- The hinge on which a toy robot's body swings 70° in its housing.
- Datum: the housing's right outer face; distances inwards, in mm.
- Housing bores, 3.05 dia: 0 to 1.6, 11.7 to 14.7, and 53.8 to 56.8.
- Body hubs that swing on it: 3.2 dia at 14.7 to 17.7, and 3.1 dia at 37.5 to 42.1.
- A gear, 3.1 dia, turns on it at 42.9 to 50.4, at 22 rpm.
- The left end comes out in a recess whose floor is at 56.8; the outer face is at 57.4.
- A wall of the toy's moving shell passes about 3.5 outside both outer faces.
- Worst load: a hand forces the body against its stop, which puts 167 N on the first hub.
- It goes in from the right, after the body, and must not work out in the post.
- Greased, indoors. 150,000 a year.

The bores call for a 3 mm pin. The 167 N acts in the first hub, whose middle is 3 mm from the middle of the housing bore beside it. Taken as a cantilever, that is 167 x 3 / 2.65 = 189 MPa, which cold-worked low-carbon steel carries.

One end is headed, 5.2 mm across and only 0.8 mm high, so the moving wall passes over it. The other end has a groove, 2.3 mm in diameter and 0.65 mm wide, for a standard 0.6 mm clip that lies in the recess. The groove runs from 57.1 to 57.75 mm, so it starts 0.3 mm outside the recess floor. Head and clip hold the pin both ways, and no bore has to grip it. With a groove flush with the floor the clip would have only 0.65 - 0.6 = 0.05 mm to spare, and a moulded housing of this width easily varies by 0.2 mm: in a wide one the clip wouldn't go into its groove. The 0.3 mm takes that up and leaves 0.1 mm. In a housing of nominal width the pin has 57.75 - 56.8 - 0.6 = 0.35 mm of end play, and the clip stands at most 0.35 mm out of the recess.

The pin is 58.9 mm long under the head, so it ends about 2 mm short of the moving wall. The tip has a 0.3 mm chamfer for threading through the hubs. Heading forms the pin, the groove is turned afterwards, and nickel plating keeps rust off.

The model, in build123d:

```python
"""Pivot pin."""

from functools import cache
from math import atan2, cos, tan
from build123d import *

CUT = Mode.SUBTRACT
AXLE_D = 3
PIN_HEAD_D = 4.6
PIN_HEAD_H = 0.8
SIDE = 27.1
PLATE = 1.6
OUTSIDE = SIDE + PLATE
PIVOT_PIN_L = 58.9
CLIP_GROOVE_D, CLIP_T = 2.3, 0.6
CLIP_X = OUTSIDE - CLIP_T  # from the toy's middle; sunk, so that the shell's wall passes over the pin
CLIP_ROOM = 0.3  # from the recess floor out to the groove, for a housing moulded wide


def outline(corners, inset=0):
    """A face through corners (u, v) or (u, v, radius), set in all round."""
    points = [Vector(c[0], c[1]) for c in corners]
    way = 1 if sum(a.cross(b).Z for a, b in zip(points, points[1:] + points[:1])) > 0 else -1
    stops = []
    for k, corner in enumerate(corners):
        before, after = (points[k] - points[k - 1]).normalized(), (points[(k + 1) % len(points)] - points[k]).normalized()
        turn = atan2(before.cross(after).Z, before.dot(after))
        left = Vector(-before.Y - after.Y, before.X + after.X).normalized()
        tip = points[k] + left * (way * inset / cos(turn / 2))
        if len(corner) == 2:
            stops.append([tip])
            continue
        hand = 1 if turn > 0 else -1
        radius = max(corner[2] - hand * way * inset, 0.15)
        leg = radius * tan(abs(turn) / 2)
        stops.append([tip - before * leg, tip + left * (hand * radius * (1 / cos(turn / 2) - 1)), tip + after * leg])
    edges = []
    for stop, following in zip(stops, stops[1:] + stops[:1]):
        if len(stop) == 3:
            edges.append(Edge.make_three_point_arc(*stop))
        edges.append(Edge.make_line(stop[-1], following[0]))
    return Face(Wire(edges))


def oblong(u0, u1, v0, v1, *radius):
    return [(u0, v0, *radius), (u1, v0, *radius), (u1, v1, *radius), (u0, v1, *radius)]


def turned(corners, mode=Mode.ADD):
    """Revolves a half section (radius, z) about z."""
    return revolve(Plane.XZ * outline(corners), Axis.Z, mode=mode)


def rod_section(d, z0, z1, lead=0.3):
    return [(0, z0), (d / 2 - lead, z0), (d / 2, z0 + lead), (d / 2, z1 - lead), (d / 2 - lead, z1), (0, z1)]


def pin_section(d, length, head_d=PIN_HEAD_D):
    """The shank points to -z from under the head."""
    return [*rod_section(d, -length, 0)[:3], (d / 2, 0), (head_d / 2, 0), (head_d / 2, PIN_HEAD_H - 0.3), (head_d / 2 - 0.5, PIN_HEAD_H), (0, PIN_HEAD_H)]


PIVOT_PIN_SECTION = pin_section(AXLE_D, PIVOT_PIN_L, 5.2)
CLIP_GROOVE = (-OUTSIDE - CLIP_X - CLIP_ROOM - CLIP_T - 0.05, -OUTSIDE - CLIP_X - CLIP_ROOM)


@cache
def make_pivot_pin():
    with BuildPart() as pin:
        turned(PIVOT_PIN_SECTION)
        turned(oblong(CLIP_GROOVE_D / 2, AXLE_D, *CLIP_GROOVE), CUT)  # for a DIN 6799 clip
    return pin.part


result = make_pivot_pin()
```
